An arm for a small toy robot that swings by itself as the toy rocks, about 130 times a minute.

- Datum: the shoulder wire's axis and the flat side of the torso.
- Wire: 1.2 mm, square to the torso. It is pinched to 1.85 mm wide from 3.4 mm out, which keeps the arm on.
- Deck: 25.2 mm below the axis. The arm must pass it at any angle.
- A second wire, 16.1 mm above the axis and 0.6 mm behind it, sticks out 2.95 mm from the torso. It must stop an arm that is swung right up, so that the arm cannot slip past and hook.
- No drive: at rest the arm hangs by its own weight, with a bent elbow and a gripping hand pointing forward.
- Visible, handled, decorated. 200,000 a year.

With no drive, the arm must be light, loose and heavy below its pivot. I emboss it from 0.25 mm DC01 steel as an open-backed shell and paint it.

- **Pivot:** one 1.35 mm hole in a raised boss. The boss stands 3.2 mm above the arm's back, which leaves 0.2 mm of end play between torso and pinch.
- **Reach:** the elbow's centre is 18.7 mm from the pivot and its radius is 6 mm. The farthest point, at 24.7 mm, clears the deck by 0.5 mm.
- **Stop:** the elbow covers the second wire's 16.1 mm radius. The shell's wall is 2.6 mm deep, less than the wire sticks out, so the arm cannot slip by. That holds for an arm swung up backwards. Swung up forwards, the curled fingers meet the wire first. They reach down to 0.1 mm above the arm's back, so they stop it too. The curl must stay: the flat of the hand, 3.85 mm above the arm's back, would pass over the wire's tip and let it hook into the open wrist.
- **Hand:** it leaves the die flat and is then rolled through 250° at 1.75 mm inside radius. That gives the grip and turns the fingertips' cut edge inward. Three shallow beads part four fingers. The hand's two side edges stay bare, 0.25 mm thick and within a child's reach. The arms must be tumbled free of burrs before they are painted, and the painted edges must pass the sharp-edge test of EN 71-1.

The part in CadQuery (millimetres):

```python
"""Left arm. The shoulder wire runs along z through the origin; x points forward and y up.
z = 0 is the arm's open back, 0.1 mm off the torso; the finished left arm stands out from there along -z."""

import cadquery as cq

TIN = 0.25
WIRE_HOLE = 1.35
SHOULDER_R, ELBOW, ELBOW_R = 5.3, (-11.2, -15), 6  # from the shoulder wire
UPPER_ARM = [(-4.2, 2.1), (4.3, -1.9), (-3.3, -14.7), (-12.9, -11)]
FOREARM_Y = -14.2
FOREARM_W = 10
WRIST_X = 2.2
ARM_DEPTH = 2.6
ARM_EDGE = 1.1
ARM_BOSS = 0.6
HAND_W, HAND_RISE, KNUCKLE_X, CURL_X, CURL_R, CURL = 10.4, 1.5, 7.2, 11.8, 1.75, 250
FINGERS, BEAD_W, BEAD_DEPTH = 4, 0.6, 0.2  # beads part the fingers


def inset(points, distance):
    """An open outline moved to its left, with its corner radii to suit."""
    ways = [cq.Vector(b[0] - a[0], b[1] - a[1], 0).normalized() for a, b in zip(points, points[1:])]
    moved = []
    for point, before, after in zip(points, [ways[0], *ways], [*ways, ways[-1]]):
        step = cq.Vector(0, 0, distance).cross(before + after) * (1 / (1 + before.dot(after)))
        radius = [r - distance * (1 if before.cross(after).z > 0 else -1) for r in point[2:]]
        moved.append((point[0] + step.x, point[1] + step.y, *radius))
    return moved


def wall(points, thickness=TIN):
    """The section of a sheet whose right-hand face runs through the points."""
    return points + inset(points, thickness)[::-1]


def arm_body(inside=0, deeper=0):
    """The arm's outside, running on past the wrist, or the punch that embosses it; it rises along +z."""
    height = ARM_DEPTH - inside + deeper
    base = cq.Workplane("XY", origin=(0, 0, -deeper))
    # the upper arm's top end is hidden in the shoulder, so only its other sides move in
    upper_arm = inset(UPPER_ARM[1:] + UPPER_ARM[:1], -inside)
    body = (
        base.circle(SHOULDER_R - inside).extrude(height)
        .union(base.center(*ELBOW).circle(ELBOW_R - inside).extrude(height))
        .union(base.polyline(upper_arm).close().extrude(height))
        .union(
            base.center(ELBOW[0], FOREARM_Y).box(
                WRIST_X + 3 - inside - ELBOW[0], FOREARM_W - 2 * inside, height, centered=(False, True, False)
            )
        )
        .edges("|Z").filter(lambda e: e.Center().x < WRIST_X + 2).fillet(0.8 + inside)
        .faces(">Z").edges("not |Y").fillet(ARM_EDGE - inside)
    )
    for centre, radius in (((0, 0), SHOULDER_R), (ELBOW, ELBOW_R)):
        foot = radius - ARM_EDGE - 0.1 - inside / 3
        body = body.union(
            cq.Workplane(
                obj=cq.Solid.makeCone(
                    foot, foot - 1.5 * ARM_BOSS, ARM_BOSS, cq.Vector(*centre, ARM_DEPTH - inside)
                )
            )
        )
    return body


def hand_path(end):
    """The back of the hand, from x = end to the wrist."""
    top = ARM_DEPTH + HAND_RISE
    return [(end, top), (KNUCKLE_X - 1, top, 2), (WRIST_X + 0.8, ARM_DEPTH, 2), (WRIST_X, ARM_DEPTH)]


def make_hand(knuckle):
    """The back of the hand, from the wrist to the knuckles."""
    section = wall(hand_path(knuckle))
    hand = (
        cq.Workplane("XZ", origin=(0, FOREARM_Y + HAND_W / 2, 0))
        .polyline([p[:2] for p in section]).close()
        .extrude(HAND_W)
    )
    for x, z, radius in (p for p in section if len(p) == 3):
        hand = hand.edges(cq.selectors.NearestToPointSelector((x, FOREARM_Y, z))).fillet(radius)
    for side in (-1, 1):
        wrist, palm = FOREARM_Y + side * (FOREARM_W / 2 - ARM_EDGE), FOREARM_Y + side * HAND_W / 2
        hand = hand.cut(
            cq.Workplane("XY")
            .polyline([(WRIST_X, wrist), (WRIST_X + 0.6, wrist), (WRIST_X + 1.6, palm), (WRIST_X, palm)]).close()
            .extrude(2 * ARM_DEPTH)
        )
    return hand


def make_right_arm():
    """The hand leaves the die flat; the curling die rolls its end and beads the fingers."""
    top, knuckle = ARM_DEPTH + HAND_RISE, KNUCKLE_X + 1
    arm = (
        arm_body()
        .cut(arm_body(TIN, 1))
        .cut(
            cq.Workplane("XY", origin=(WRIST_X, FOREARM_Y - FOREARM_W, 0))
            .box(4, 1.5 * FOREARM_W + 0.5, ARM_DEPTH, centered=False)
        )
        .cut(cq.Workplane("XY").circle(WIRE_HOLE / 2).extrude(ARM_DEPTH + ARM_BOSS))
    )

    beads = [FOREARM_Y + HAND_W * (0.5 - k / FINGERS) for k in range(1, FINGERS)]
    back = [(y + step * BEAD_W / 2, top - BEAD_DEPTH * (step == 0)) for y in beads for step in (1, 0, -1)]
    fingers = wall([(FOREARM_Y + HAND_W / 2, top), *back, (FOREARM_Y - HAND_W / 2, top)])
    straight = (
        cq.Workplane("YZ", origin=(knuckle, 0, 0))
        .polyline(fingers).close()
        .extrude(CURL_X - knuckle)
    )
    curl_z = top - TIN - CURL_R
    curl = (
        cq.Workplane("YZ", origin=(CURL_X, 0, 0))
        .polyline(fingers).close()
        .revolve(CURL, (0, curl_z, 0), (1, curl_z, 0))
    )
    return arm.union(make_hand(knuckle)).union(straight).union(curl)


def make_left_arm():
    return make_right_arm().mirror("XY")


result = make_left_arm()
```
